A parking stand has two upright steel tubes side by side, and we need a short tie between them to stop them racking. The tubes are 25 mm in diameter with axes 90 mm apart. At the tie both follow the same bend, of 85 mm radius at the axis, so they stay parallel, and the tie crosses them at a right angle. Both tubes are vented at their upper ends. Take the point midway between the axes as datum.

The stand's far castor hangs 270 mm to one side of the nearer tube and carries up to 250 N. Assume at worst that the tie takes all of that moment.

The tie is in plain view and is wiped with disinfectant. One per stand, 100 a year.

At worst the tie sees 250 N × 270 mm = 67.5 N m. A 20 × 2 mm round tube has a section modulus of 464 mm³, so the stress is 145 MPa, below the 235 MPa yield of S235. In the real frame the uprights share the moment. At 20 mm it is also slimmer than the 25 mm uprights, so the weld runs on their sides and not past them.

The piece is sawn to 73 mm and coped at both ends with a 25.5 mm cutter, centred on each upright's axis. The cope is straight and the uprights bend, so that leaves from 0.07 to 0.42 mm between saddle and tube, about 0.25 mm in the middle of that range: enough for the second upright to be brought up to it easily, and close enough to weld without filling. The tips of the saddle end blunt, 8.5 mm short of the upright's axis, and not in thin points that would burn away. White powder coat goes on after welding.

The tie has no vent of its own, as disinfectant would get in by it. Welded all round to two unpierced uprights it is a closed tube, and the hot air in it can blow a pinhole through the last of the weld, where disinfectant gets in too. So I ask the uprights' designer for a 3 mm hole in one of them, on the tie's axis, drilled before welding and only through the wall that faces the tie: the tie then vents into the upright, and the saddle hides the hole. The tie must not be welded in without it.

The part in OpenSCAD (millimetres):

```openscad
/* Rung: the tie, along x about the datum, coped at both ends to the two uprights (LEG and STAY below), which run along z here. It vents through a 3 mm hole that one upright needs on the tie's axis. */

$fn = 96;
eps = 0.01;

LEG_D = 25;
LEG_WALL = 2;
LEG_X = 180;
STAY_X = -90;
RUNG_D = 20;
SIDES = [1, -1];

COPE_D = LEG_D + 0.5;
RUNG_SPAN = STAY_X + LEG_X;
RUNG_SHORT = 8.5;

module tube(d, wall, length) {
    difference() {
        cylinder(d = d, h = length);
        translate([0, 0, -eps])
            cylinder(d = d - 2 * wall, h = length + 2 * eps);
    }
}

module rung() {
    difference() {
        translate([RUNG_SHORT - RUNG_SPAN / 2, 0, 0])
            rotate([0, 90, 0])
                tube(RUNG_D, LEG_WALL, RUNG_SPAN - 2 * RUNG_SHORT);
        for (s = SIDES)
            translate([s * RUNG_SPAN / 2, 0, 0])
                cylinder(d = COPE_D, h = 2 * RUNG_D, center = true);
    }
}

rung();
```
